Design the front panel of a vacuum drying oven's door, 1,000 a year, which is wiped with alcohol and through which the user sees a stack of trays, 340 mm wide, from 147 mm below to 168 mm above the door's centre. From that centre and the front face, it meets two hinge pins (9.85 mm shoulder, M8 nut inside) 272.5 mm right and 14 mm back, with thrust washers 255 mm up and down; a latch sleeve, 19 mm round and 16 mm over two flats, 254.5 mm left and 3.5 mm down, which must not turn; a 445 × 372 × 3 mm guard pane behind the window; and a liner 28 mm back, held by 4.2 mm screws 275.5 mm left and right, at heights 0 and ±200 mm. The cabinet leaves 574 × 511 mm for the door, which weighs 11 kg complete.

The panel has to show the trays, hang on two pins and hold the liner 28 mm behind its face. I cut it by laser from 1.2 mm DC01 steel, fold it and powder coat it, which needs no dies of its own at 1,000 a year.

It measures 571 × 510 mm. Flanges 28 mm deep stiffen the rails beside the window, which are only 80 mm wide. Returns of 16 mm along the two sides take the liner's screws in 3.2 mm pilot holes.

The 411 × 338 mm window shows the whole stack, and the guard pane laps it by 17 mm all round.

The pins' shoulders pass through 10.5 mm holes and seat on the nuts, so the nuts and not the sheet's edges take the side load of 11 × 9.81 × 272.5 / 510 = 58 N. The latch hole, 19.4 mm round and 16.4 mm over its flats, leaves 0.2 mm round the sleeve and keeps it from turning.

CAD program (FreeCAD, mm):

```python
"""Door shell."""

import FreeCAD as App
import Part
from FreeCAD import Vector

HEIGHT = 511
FOOT_H = 30
T, LAP = 1.2, 16  # sheet and flanges
CX, CZ = 425.5, FOOT_H + HEIGHT / 2  # middle of door and chamber
PILOT = 3.2
DOOR_W, DOOR_H, DOOR_D = 571, 510, 28  # depth
WINDOW_W = 411
WINDOW_H = 338
WINDOW_R = 17
LINER_Y = DOOR_D + T
HINGE_X = 698
HINGE_Y = 14
LATCH_X, LATCH_Z = 171, 282
SLEEVE_FLATS = 16
COLLAR_D = 19
X, Y, Z = Vector(1, 0, 0), Vector(0, 1, 0), Vector(0, 0, 1)
FRONT, REAR = (App.Rotation(Z, a) * App.Rotation(X, 90) for a in (0, 180))  # a piece's z looks that way, its y up


def centred(y):
    """Facing the user, on the axis of door and chamber."""
    return App.Placement(Vector(CX, y, CZ), FRONT)


PINS_AT = [App.Placement(Vector(HINGE_X, HINGE_Y, CZ + s * (DOOR_H / 2 - T)), App.Rotation()) for s in (-1, 1)]  # lower, upper
LINER_SCREWS = [
    App.Placement(Vector(CX + s * (DOOR_W / 2 - 10), LINER_Y, CZ + z), REAR) for s in (-1, 1) for z in (-200, 0, 200)
]


def pierce(sheet, at, places, d):
    """Holes through the sheet that sits at 'at', where the fasteners pass."""
    hole = Part.makeCylinder(d / 2, 24, Vector(0, 0, -12))
    return sheet.cut([hole.transformed((at.inverse() * place).toMatrix()) for place in places])


def flange(length, height, t=T, ears=0):
    """A square bend of radius t and its flange: the outside corner lies along y, the sheet runs to -x, the flange to -z."""
    y = -length / 2
    mid = 0.5 ** 0.5  # sine and cosine of 45 degrees
    outer = Part.Arc(
        Vector(-2 * t, y, 0),
        Vector(-2 * t + 2 * t * mid, y, -2 * t + 2 * t * mid),
        Vector(0, y, -2 * t),
    )
    inner = Part.Arc(
        Vector(-t, y, -2 * t),
        Vector(-2 * t + t * mid, y, -2 * t + t * mid),
        Vector(-2 * t, y, -t),
    )
    profile = Part.Wire([
        outer.toShape(),
        Part.LineSegment(Vector(0, y, -2 * t), Vector(-t, y, -2 * t)).toShape(),
        inner.toShape(),
        Part.LineSegment(Vector(-2 * t, y, -t), Vector(-2 * t, y, 0)).toShape(),
    ])
    bend = Part.Face(profile).extrude(Vector(0, length, 0))
    leg = Part.makeBox(t, length + 2 * ears, height - 2 * t, Vector(-t, y - ears, -height))
    return bend.fuse(leg)


def pan(w, h, depth, boxed=False):
    """A panel with four flanges; boxed, it has shut corners and a return along each side."""
    panel = Part.makeBox(w - 4 * T, h - 4 * T, T, Vector(-w / 2 + 2 * T, -h / 2 + 2 * T, -T))
    end = flange(w - 4 * T, depth, ears=2 * T * boxed).translated(Vector(h / 2, 0, 0))
    side = flange(h - 4 * T, depth - 2 * T * boxed, ears=(T - 0.5) * boxed).translated(Vector(w / 2, 0, 0))
    pieces = [end.rotated(Vector(), Z, a) for a in (90, 270)]
    pieces += [side.rotated(Vector(), Z, a) for a in (0, 180)]
    if boxed:
        lip = flange(h - 4 * T, LAP).rotated(Vector(), Y, 90).translated(Vector(w / 2, 0, -depth))
        pieces += [lip.rotated(Vector(), Z, a) for a in (0, 180)]
    return panel.multiFuse(pieces).removeSplitter()


door = pan(DOOR_W, DOOR_H, DOOR_D, boxed=True)

latch_x, latch_y = LATCH_X - CX, LATCH_Z - CZ
flats = SLEEVE_FLATS + 0.4
collar = Part.makeCylinder(COLLAR_D / 2 + 0.2, T, Vector(latch_x, latch_y, -T))
collar = collar.common(Part.makeBox(flats, 20, T, Vector(latch_x - flats / 2, latch_y - 10, -T)))

window = Part.makeBox(WINDOW_W, WINDOW_H, T, Vector(-WINDOW_W / 2, -WINDOW_H / 2, -T))
window = window.makeFillet(WINDOW_R, [e for e in window.Edges if e.BoundBox.ZLength > T / 2])

door = door.cut([collar, window])
door = pierce(door, centred(0), LINER_SCREWS, PILOT)
door = pierce(door, centred(0), PINS_AT, 10.5)

result = door
Part.show(result)
```
